Two of these, 600 a year, hold up the free edge of a mower's roof hatch, one on each side of its latch, when someone leans on it with 200 N. The hatch is 600 mm wide and lies level with the underside of the 1.5 mm aluminium roof, with a gap of 1.5 mm between the two edges. On the centreline, 34 mm inside the hatch's edge, a latch turns a cam that sweeps a radius of 45 mm below the sheet and hooks under the roof.

The ledge has to reach under both sheets: far enough below the roof for a weld, and far enough below the hatch to catch it. A 24 mm flange gives 10 mm under the roof and 12.5 mm under the hatch, with the gap between; the bend rounds off the last 5 mm.

Someone who leans on the hatch right over one ledge puts all of the 200 N on it. At most 14 mm from the roof's edge, that bends a flange 200 mm long and 2.5 mm thick at 2,800 N mm / 208 mm³ = 13 MPa. An 18 mm leg, folded down on the hatch's side, keeps the free edge straight.

Aluminium 5052-H32 welds to the roof and takes the same powder coat. It is laser-cut and gets one bend. Set with their middles 160 mm from the centreline, the two ledges leave 120 mm free between them, which the latch's cam needs for its swing.

CAD program (FreeCAD, mm):

```python
"""Hatch ledge."""

import FreeCAD as App
import Part
from FreeCAD import Vector
from math import sqrt

BRACKET_T = 2.5


def make_hatch_ledge():
    """An angle under the roof, on each side of the latch."""
    t = BRACKET_T
    r = t  # inside radius of the bend
    half = 100
    right, left, bottom = 12, -12, -18
    cx, cz = left + r + t, -(r + t)  # centre of the bend

    def point(x, z):
        return Vector(x, -half, z)

    def bend(radius):
        d = radius * sqrt(0.5)
        return Part.Arc(point(cx, cz + radius), point(cx - d, cz + d), point(cx - radius, cz)).toShape()

    def line(a, b):
        return Part.LineSegment(point(*a), point(*b)).toShape()

    section = Part.Wire([
        line((right, 0), (cx, 0)),
        bend(r + t),
        line((left, cz), (left, bottom)),
        line((left, bottom), (left + t, bottom)),
        line((left + t, bottom), (left + t, cz)),
        bend(r),
        line((cx, -t), (right, -t)),
        line((right, -t), (right, 0)),
    ])
    return Part.Face(section).extrude(Vector(0, 2 * half, 0))


result = make_hatch_ledge()
Part.show(result)
```
